Cold vapour leaves a fridge's insulated wall through a 6.35 mm copper pipe and must reach the compressor, which sits on rubber mounts and shakes when it starts. Taking the pipe's end as datum, with the pipe pointing right, the compressor's socket has an 8.1 mm bore that also opens to the right, its mouth 9 mm left, 100 mm forward and 45 mm down; both joints are to overlap by 8 mm and be brazed in place from behind the cabinet. The side wall is 72 mm to the right, a 3 mm layer of lagging follows round the tube, and one link goes into each of 2,000 fridges a year.

Both openings face right, so a flat U with parallel legs slides onto the two of them in a single push to the left. That settles the shape.

Copper tube of 8 × 0.75 mm suits both ends without fittings: its 6.5 mm bore goes over the 6.35 mm pipe, and its outside fits the 8.1 mm socket. Both gaps are narrow enough to draw in the braze.

The U's back lies 25 mm to the right of the pipe's end and is 110 mm long between corners (√(100² + 45²)). With its two bends it flexes as the compressor rocks, where a short straight tube would load the brazed joints. Lagged, it is still 40 mm from the side wall.

The two 90-degree bends lie in one plane and have a 16 mm centre-line radius, twice the diameter, so one bending tool makes the link without turning the tube.

CAD program (CadQuery, mm):

```python
"""Suction link, in the cabinet's coordinates: x runs right, y back and z up.

The pipe's end, the brief's datum, is at (TAIL_X, SUCTION_Y, TAIL_Z).
"""

import math

import cadquery as cq

TUBE = 8
TUBE_WALL = 0.75
SOCKET = 8
SUCTION_Y = 525
TAIL_X = 225
TAIL_Z = 185
LINK_X = 250
STUB = (216, 425, 140)


def link_path(beyond=SOCKET):
    """From the suction line's tail to the compressor; it springs with the rubber mounts."""
    x, y, z = STUB
    dy, dz = y - SUCTION_Y, z - TAIL_Z
    drop = math.hypot(dy, dz)
    radius = 2 * TUBE
    # the link lies in one sloping plane: local x along X, local y down the slope
    plane = cq.Plane(
        origin=(LINK_X, SUCTION_Y, TAIL_Z), xDir=(1, 0, 0), normal=(0, -dz, dy)
    )
    return (
        cq.Workplane(plane)
        .moveTo(TAIL_X - beyond - LINK_X, 0)
        .lineTo(-radius, 0)
        .tangentArcPoint((0, radius), relative=False)
        .lineTo(0, drop - radius)
        .tangentArcPoint((-radius, drop), relative=False)
        .lineTo(x - beyond - LINK_X, drop)
        .wire()
    )


result = (
    cq.Workplane("YZ", origin=(TAIL_X - SOCKET, SUCTION_Y, TAIL_Z))
    .circle(TUBE / 2)
    .circle(TUBE / 2 - TUBE_WALL)
    .sweep(link_path())
)
```
